In a robot's wrist the wave generator of a small reducer sits directly on the motor's shaft and is clamped there by a screw in the shaft's end. A spacer is needed on each side of its hub, the same piece in both places.

- Shaft: 8 mm in diameter, with a key 3 mm wide that reaches 5.2 mm from the axis.
- Distances from the motor's face: shaft shoulder, 12 mm across, at 4 mm; hub from 6 to 23.9 mm; shaft end at 25 mm.
- The outer spacer must stand proud of the shaft's end, so that the washer and screw beyond it clamp the hub.
- The outer one turns inside a 16.5 mm bore at up to 4,900 rpm.
- The key carries the torque; the spacers only take the screw's thrust.
- Two per arm, 600 a year.

The inner gap, from 4 to 6 mm, sets the thickness at 2 mm. The same thickness suits the outer end: there the spacer runs from 23.9 to 25.9 mm, 0.9 mm past the shaft's end, so the screw pulls on the hub and not on the shaft.

Two millimetres is a stock sheet, so the spacer is cut by laser from DC01, tumbled and zinc plated.

The bore is 8.3 mm, an easy fit on the shaft. The key lies in the way at both places, so the bore has a notch 3.6 mm wide that reaches 5.4 mm from the axis. There is one on each side, which keeps the disc balanced. The outside is 15 mm. That leaves 2.1 mm of metal behind each notch and 0.75 mm of air in the 16.5 mm bore.

The part in CadQuery (millimetres):

```python
"""Shaft spacer. Slides over the J6 motor's key.

It lies on z = 0; in the wrist that face is 4 mm from the motor's face for the inner spacer, and 23.9 mm for the outer.
"""

import math
import cadquery as cq

MOTOR_J6_SHAFT, MOTOR_J6_KEY = 8, 3  # the wrist's motor, which has a shaft seal
SHAFT_SPACER = (15, 8.3, 2)


def keyway_reach(shaft, key):
    return shaft / 2 + {3: 1.4, 5: 2.3, 6: 2.8}[key]


outside, bore, thick = SHAFT_SPACER
keyway = (
    cq.Workplane("XY")
    .rect(2 * keyway_reach(MOTOR_J6_SHAFT, MOTOR_J6_KEY), MOTOR_J6_KEY + 0.6)
    .extrude(thick)
    .edges("|Z")
    .fillet(0.4)
)
spacer = (
    cq.Workplane("XY")
    .circle(outside / 2)
    .circle(bore / 2)
    .extrude(thick)
    .cut(keyway)
    .edges("|Z")
    .filter(lambda e: abs(math.hypot(e.Center().x, e.Center().y) - bore / 2) < 0.01)
    .fillet(0.4)
)

result = spacer
```
